One side of an imager's dark chamber, 600 a year. It joins floor, front frame and back wall, and carries half of some 4 kg of optics, about 20 N. Depths run back from the frame's rear face, heights from the bench, widths out from the midline.

- Inner face at 165.5; the outer cover leaves room to 181.5.
- Floor top at 9.5. The back wall's flange lies against the inner face from depth 217 to 231.
- Optics deck: underside at height 350, on 1.5 mm spacers with a foam gasket between; seat for these at height 348.5, M3 at width 174, depths 16, 109 and 201.
- Lamps inside: M3 at height 192 and M4 studs at height 116, both at depths 27 and 167; M3 at height 297, depths 57 and 137.
- Behind the frame, a catch and a switch fill widths 168 to 180, heights 95 to 167, to depth 26.
- At width 174 to 175: a 5 mm peg at height 17.5 and an M5 sensor at 276. A 12 mm square lug passes at height 30, widths 174 to 187.

No light may enter.

The wall is a tray of 1.5 mm DC01 steel, laser cut and bent, with its flanges turned outward. That leaves the chamber's inside plain for the lamps and puts the deck's screws outside the dark space. The flanges reach 181 mm from the midline, which just fits the cover.

The top flange, at 348.5 mm, carries the deck's spacers and gasket and holds three clinch nuts. The bottom and front flanges give flat laps for spot welds to the floor and the frame. Corner reliefs let the three bends fold without tearing; they are filled with sealant afterwards.

The front flange can't run the full height, because the catch and the switch stand where it would be. It is cut away from 92 to 172 mm, and there the wall itself runs straight to the frame. Its outer face is at 167 mm, 1 mm clear of the switch. This leaves a slit of 1.5 by 4.5 mm above and below, and a butt joint at the frame; sealant must fill these too, or light comes in.

The lamps' nuts and studs are pressed in, so nobody needs to reach behind the wall to fit a lamp.

The model, in build123d:

```python
"""Right wall. Beside the catch and the switch it runs straight to the frame.

x runs back, and the frame's rear face is at x = 39, so a depth is x - 39. Widths are -y on this side; z is the height from the bench.
"""

from functools import cache
from math import cos, hypot, radians, sin
from build123d import *

FRONT = (-1, 0, 0)
BACK = (1, 0, 0)
LEFT = (0, 1, 0)
DOWN = (0, 0, -1)
UP = (0, 0, 1)
SIDES = (-1, 1)
M4 = 4
M4_CLEAR = 4.5
CLINCH_M3 = 4.2
CLINCH_HIGH = 1.5
M5_CLEAR = 5.5
HALF = 190
WALL = 3.5
SKIN = 3
JAMB = 34
LUG_Z = 30
T, FLOOR, ROOF, DECK_T = 1.5, 8, 350, 5
FRAME = JAMB + WALL
CHAMBER_Y = 165.5
CHAMBER_X = 256
FLANGE_Y = 181
PANEL_X = 297
DECK_GAP = 1.5
DECK, EAVES, WALL_END = ROOF + DECK_T, ROOF - DECK_GAP, CHAMBER_X + 14
AXIS_X = 136  # the optical axis
LAMP_PITCH = 116
UPPER_HOOD = [(T / 2, 186), (T / 2, 200), (24, 223.25), (1, 246.25)]
LOWER_HOOD = [(T / 2, 110), (T / 2, 125), (19, 125), (29, 157)]
BRACKET_Z, BRACKET_FACE, BRACKET_TILT = 308, 42, radians(32)  # the bracket of the colour lamps, and its tilt
BRACKET = [(T / 2, BRACKET_Z - 18), (T / 2, BRACKET_Z), (T / 2 + BRACKET_FACE * cos(BRACKET_TILT), BRACKET_Z + BRACKET_FACE * sin(BRACKET_TILT))]
COLOUR_PITCH = 96
INLET_Y = -150
INLET_Z = 52
DOOR_RIM = 27
LINER = DOOR_RIM + T
KNUCKLE = 4.5
HINGE_Y = 188
HINGE_Z = (63, 223)
HINGE_SCREW = (-13, 15.5)
HINGE_X = LINER + KNUCKLE
LATCH_Y = -174
CATCH_Z = 151
PEG_Z = 106
GUARD_Z = 276
PAN_Y = 139
SLIDE_WIDE = 12.7
SLIDE_X = 155
COVER_Y = PAN_Y + CLINCH_HIGH + 0.2  # inside the side flanges of the UV table's own cover


def aim(x, y, z, way):
    """The place of a fastener whose head looks along way."""
    return Location(Plane((x, y, z), z_dir=way))


def within(places, inner):
    """Each of the inner places at each of the places."""
    return [a * b for a in places for b in inner]


def sunk(places, depth):
    """The places, moved along their shanks."""
    return within(places, [Pos(Z=-depth)])


def behind(screws, grip):
    """The places of the nuts that these screws reach through a grip."""
    return within(sunk(screws, grip), [Rot(X=180)])


SIDE_WALLS, WALLS = ["Right wall-1", "Left wall-1"], [Pos(AXIS_X, -CHAMBER_Y), Pos(AXIS_X, CHAMBER_Y) * Rot(Z=180)]
HINGES = [Pos(HINGE_X, HINGE_Y, z) for z in HINGE_Z]
CARRIERS = [Pos(SLIDE_X, s * (PAN_Y + SLIDE_WIDE), 0) * Rot(Z=90 - 90 * s) for s in SIDES]
GUARD_AT = aim(FRAME, LATCH_Y, GUARD_Z, BACK)
INLET_AT = Pos(PANEL_X, INLET_Y, INLET_Z) * Rot(Y=90)


def lamp_face(section):
    """The middle of a hood's sloping face."""
    (u0, z0), (u1, z1) = section[2:] if section is LOWER_HOOD else section[1:3]
    return Location(Plane((0, (u0 + u1) / 2, (z0 + z1) / 2), BACK, (0, z1 - z0, u0 - u1))), hypot(u1 - u0, z1 - z0)


COLOUR_BOARDS = [wall * lamp_face(BRACKET)[0] * Pos(Z=T / 2) for wall in WALLS]  # turned end for end, so that each colour balances about the optical axis
SHELF_BOARDS, WHITE_BOARDS = [[wall * lamp_face(section)[0] * Pos(Z=T / 2) * Rot(Z=turn) for wall, turn in zip(WALLS, (0, 180))] for section in (UPPER_HOOD, LOWER_HOOD)]
HOUSING_PEGS = [aim(FRAME + 6, s * 175, 17.5, BACK) for s in SIDES]
COVER_SCREWS = [aim(PANEL_X + SKIN, s * y, z, BACK) for y, z in ((130, 315), (45, 495)) for s in SIDES]
FRAME_LEAF_SCREWS = [aim(0.3, HINGE_SCREW[0], s * HINGE_SCREW[1], FRONT) for s in SIDES]
POST_HOLES = sunk(within(HINGES, FRAME_LEAF_SCREWS), KNUCKLE - 0.3 + 2 * T)
UPPER_HOOD_SCREWS = [aim(s * 70, T, 192, LEFT) for s in SIDES]
BRACKET_SCREWS = [aim(s * 40, T, BRACKET_Z - 11, LEFT) for s in SIDES]
LOWER_HOOD_STUDS = [aim(s * 70, -T, 116, LEFT) for s in SIDES]
LAMP_HOLES, COLOUR_HOLES = [[Pos(s * pitch / 2) for s in SIDES] for pitch in (LAMP_PITCH, COLOUR_PITCH)]
INLET_HOLES = [Pos(s * 20, 10) for s in SIDES]
CARRIER_HOLES = [aim(s * 65, -11, FLOOR, DOWN) for s in SIDES]
TABLE_SCREWS = [aim(AXIS_X + i * 40, s * (COVER_Y + T), 76, (0, s, 0)) for i in SIDES for s in SIDES]  # in the UV table, not in this wall
DECK_SCREWS = [aim(x, s * 174, DECK, UP) for x in (55, 148, 240) for s in SIDES] + [aim(47, s * 60, DECK, UP) for s in SIDES]
PANEL_SCREWS = [aim(286, y, FLOOR, DOWN) for y in (-130, 0, 130)]
CLINCHED = {  # the M3 clinch nuts of each sheet piece
    "Base-1": behind(DECK_SCREWS[6:], DECK - EAVES + T),
    **{wall: behind(DECK_SCREWS[k:6:2], DECK - EAVES + T) + behind(within([WALLS[k]], UPPER_HOOD_SCREWS + BRACKET_SCREWS), 2 * T) for k, wall in enumerate(SIDE_WALLS)},
    **{f"{name}-{k}": behind(within([at], holes), T) for name, boards, holes in (
        ("Upper hood", SHELF_BOARDS, LAMP_HOLES), ("Lower hood", WHITE_BOARDS, LAMP_HOLES), ("Lamp bracket", COLOUR_BOARDS, COLOUR_HOLES)) for k, at in enumerate(boards, 1)},
    **{f"Slide carrier-{k}": behind(within([at], CARRIER_HOLES), 2 * T) for k, at in enumerate(CARRIERS, 1)},
    "Table pan-1": sunk(TABLE_SCREWS, COVER_Y + T - PAN_Y),
    "Rear panel-1": behind(PANEL_SCREWS, 2 * T) + behind(COVER_SCREWS, SKIN + T) + behind(within([INLET_AT], INLET_HOLES), T),
}


def box(x, y, z):
    """A block between two x, two y and two z."""
    (x0, x1), (y0, y1), (z0, z1) = sorted(x), sorted(y), sorted(z)
    return Solid.make_box(x1 - x0, y1 - y0, z1 - z0, Plane((x0, y0, z0)))


def prism(plane, corners, start, end, inset=0, taper=0):
    """An outline of corners (u, v) or (u, v, radius), extruded along the plane's normal."""
    with BuildPart() as part:
        with BuildSketch(plane.offset(start)) as outline:
            Polygon(*[c[:2] for c in corners], align=None)
            for u, v, radius in (c for c in corners if len(c) == 3):
                fillet(outline.vertices().sort_by_distance((u, v))[0], radius)
            if inset:
                offset(amount=-inset, kind=Kind.INTERSECTION)
        extrude(amount=end - start, dir=plane.z_dir, taper=taper)
    return part.part


def bent(plane, points, start, end, t=T):
    """Sheet along a centre line, bent at an inner radius of one thickness, from start to end along the plane's normal."""
    normals = [Vector(v0 - v1, u1 - u0).normalized() for (u0, v0), (u1, v1) in zip(points, points[1:])]
    faces = {s: [] for s in SIDES}
    for point, a, b in zip(points, normals[:1] + normals, normals + normals[-1:]):
        for s, corners in faces.items():
            u, v, _ = Vector(point) + (a + b) * s * t / 2 / (1 + a.dot(b))
            corners.append((u, v) if a == b else (u, v, t if s * a.cross(b).Z > 0 else 2 * t))
    return prism(plane, faces[1] + faces[-1][::-1], start, end)


def bores(places, d, depth, above=0):
    """Holes down the shanks of fasteners."""
    return [p * Pos(Z=-depth) * Solid.make_cylinder(d / 2, depth + above) for p in places]


def frame_holes():
    """Through the front frame and the walls' flanges: holes for the housing's pegs and the hinge screws, and notches that the lugs pass."""
    notches = [box((0, FRAME + 2 * T), (s * 173, s * HALF), (LUG_Z - 7, LUG_Z + 7)) for s in SIDES]
    return bores(HOUSING_PEGS, M5_CLEAR, 6) + bores(POST_HOLES, M4_CLEAR, 0, 2 * T) + notches


@cache
def side_wall(s):
    """A side of the chamber, its flanges turned outward."""
    front, side, low, high = FRAME + 1.5 * T, s * (CHAMBER_Y + T / 2), FLOOR + 1.5 * T, EAVES - T / 2
    with BuildPart() as part:
        add(bent(Plane.XY, [(front, s * FLANGE_Y), (front, side), (WALL_END, side)], low + 3, high - 3))
        add(bent(Plane.YZ, [(s * FLANGE_Y, low), (side, low), (side, high), (s * FLANGE_Y, high)], front + 3, WALL_END))
        add(bores(CLINCHED[SIDE_WALLS[s > 0]], CLINCH_M3, T) + bores(within(WALLS, LOWER_HOOD_STUDS), M4, 0, T), mode=Mode.SUBTRACT)
        add(bores([GUARD_AT], M5_CLEAR, 0, 2 * T) + frame_holes(), mode=Mode.SUBTRACT)
    return part.part


low, high = PEG_Z - 14, CATCH_Z + 21
with BuildPart() as part:
    add(side_wall(-1))
    add(box((FRAME, FRAME + 6), (0, -200), (low, high)), mode=Mode.SUBTRACT)
    add(box((FRAME + T, FRAME + 6), (-CHAMBER_Y, -CHAMBER_Y - T), (low + T, high - T)))

result = part.part
```
